Design the cover that closes a conveyor cart's deck behind its rearmost belt. 40 a year.

Datum: x from the body's rear face, y from the centre line, z from the supports' top. The body is 750 wide. Support comes from the rear panel's edge at x 0 to 2 and a channel flange, flat from x 31 to 73. The belt's edge runs at x 95, its top at z 4, and cartons slide across at that height.

Near each side a gate swings up through the deck. It needs x 79.5 and beyond, from y 261 out to the side. Corner posts wrap the rear corners, with an inside bend radius of 3. Two guide posts stand on the cover and are screwed through it into M5 threads in the flange, at x 46, y ±234 and ±296.

A hand may press anywhere with 200 N. It should come off for service once the guides are off.

A flat strip of 2 mm DC01, 91.5 x 748 mm, does the job. Its top lies 2 mm below the belt's, so cartons can't catch on it, and its edge stops 3 mm short of the belt.

The worst spot for a hand is the free edge, 19 mm beyond the flange's flat. There 200 N over a 50 mm width gives 200 x 19/33.3 = 114 MPa, which soft sheet stands without a fold.

Both front corners are cut away, 14 mm wide from y 258 outward. The gate then has 1.5 mm beside it and 3 mm at its inner end.

The rear corners are chamfered by 3 mm; square ones would foul the posts' inside bends. At the body's full 750 mm, and with its rear edge at x 0, the cover would meet the posts' inside faces with no gap, and a welded body slightly under size would keep it out. So it stops 1 mm short of the posts at each end and 0.5 mm short at the rear, which leaves it 1.5 mm of the rear panel to rest on. Four 5.5 mm holes let the guide posts' screws pass, and these screws clamp the cover too, so it has no fasteners of its own.

It is laser cut and powder coated, with no bending.

The part in CadQuery (millimetres):

```python
"""Rear deck cover. x counts from the rearmost belt's centre, 250 ahead of the body's rear face."""

import cadquery as cq

SIDES = (-1, 1)
CLEAR = {3: 3.4, 4: 4.5, 5: 5.5, 6: 6.6, 8: 9, 10: 11, 12: 13.5}  # screw holes, ISO 273 medium
HALF = 375
SKIN = 2
POST_T = 3
END_GAP, REAR_GAP = 1, 0.5  # to the corner posts' inside faces
LANE_X0 = 250
COVER_X, SLOT_W, SLOT_Y = 158, 14, 258
GUIDE_POST_X = 204
GUIDE_POST_Y = 265
GUIDE_SCREW_Y = 31

GUIDE_SCREWS = [(-GUIDE_POST_X, s * GUIDE_POST_Y + k * GUIDE_SCREW_Y) for s in SIDES for k in SIDES]

x0, x1 = REAR_GAP - LANE_X0, -COVER_X

cover = (
    cq.Workplane("XY")
    .center((x0 + x1) / 2, 0)
    .rect(x1 - x0, 2 * (HALF - END_GAP))  # the ends go in between the corner posts
    .extrude(SKIN)
    .edges("|Z")
    .edges("<X")
    .chamfer(POST_T)  # clear of the corner posts' bends
)

# room for the gates
slots = (
    cq.Workplane("XY")
    .pushPoints([(-COVER_X - (SLOT_W - 1) / 2, s * (SLOT_Y + HALF) / 2) for s in SIDES])
    .rect(SLOT_W + 1, HALF - SLOT_Y)
    .extrude(SKIN)
)
screw_holes = cq.Workplane("XY").pushPoints(GUIDE_SCREWS).circle(CLEAR[5] / 2).extrude(SKIN)

result = cover.cut(slots).cut(screw_holes)
```
